- Presses a thin steel cup onto a gearbox's output flange, from inside the cup, and closes the centre bore against grease.
- Datum: the clamped face, z = 0, positive toward the output.
- Cup: boss 26 across, 2.5 thick, bore 10. Outside the boss its floor is a thin diaphragm, level with z = 0, that flexes and must not be touched.
- Output flange: bore 10 H7 from z = 2.5. A link's spigot comes the other way as far as z = 11.
- Six M5 screws on a 19 circle from 45°, heads 8.5 x 5, about 9 kN each.
- Three loose 2.5 dowels on a 17.5 circle from 15° must not fall back into the cup.
- O-ring: 8 x 1.
- Turning parts inside the cup begin at z = -14.5.
- 1,500 a year.

54 kN must be spread over the boss and none of it may reach the diaphragm. The plate is 28 across because the screw heads reach 27.5. Its clamping side slopes back by 0.5 from the 26 mm boss to the rim, so it stands clear of the floor that flexes.

C45 takes this load unhardened. The piece is turned from bar, faced and drilled. At 2 mm thick, with heads of 5, it stays 7.5 mm from the turning parts.

The 9.98 plug is 8 long. It runs through the boss and 5.5 into the flange, so it centres one on the other and ends 3 mm short of the link's spigot. A groove with an 8.4 floor squeezes the O-ring by a fifth.

There are holes only for the screws; the solid face between them keeps the dowels in.

The part in CadQuery (millimetres):

```python
"""Clamp plate."""

import cadquery as cq

CENTRE_BORE = 10  # H7, centres the driven link
EDGE = 0.5
BREAK = 0.2
CUP_SCREWS = (19, 6, 45)
M3, M4, M5 = 3, 4, 5
CLEAR = {M3: 3.4, M4: 4.5, M5: 5.3}
SLIP = 0.02
BOSS_D = 26
PLATE_D, PLATE_T, PLATE_RELIEF, PLUG_L = 28, 2, 0.5, 8
PLATE_ROUND = 0.4
PLUG_GROOVE = (8.4, 5, 1.4)  # floor diameter, height above the clamping face, width


# Presses the cup's boss on the output flange, and stands clear of the diaphragm; its plug centres both and seals the bore.
# The origin is on the clamping face
floor_d, above, width = PLUG_GROOVE
plug = CENTRE_BORE - SLIP
plate = (
    cq.Workplane("XZ")
    .polyline([
        (0, -PLATE_T), (PLATE_D / 2, -PLATE_T), (PLATE_D / 2, -PLATE_RELIEF), (BOSS_D / 2, 0), (plug / 2, 0),
        (plug / 2, above), (floor_d / 2, above), (floor_d / 2, above + width), (plug / 2, above + width),
        (plug / 2, PLUG_L), (0, PLUG_L),
    ])
    .close()
    .revolve(360, (0, 0, 0), (0, 1, 0))
)
plate = (
    plate.edges("%CIRCLE")
    .filter(lambda e: abs(e.radius() - BOSS_D / 2) < 1e-3)
    .fillet(PLATE_ROUND)
)
plate = plate.faces("<Z").edges().chamfer(BREAK)
plate = plate.faces(">Z").edges().chamfer(EDGE)

d, count, first = CUP_SCREWS
plate = (
    plate.copyWorkplane(cq.Workplane("XY"))
    .polarArray(d / 2, first, 360, count)
    .hole(CLEAR[M5])
)

result = plate
```
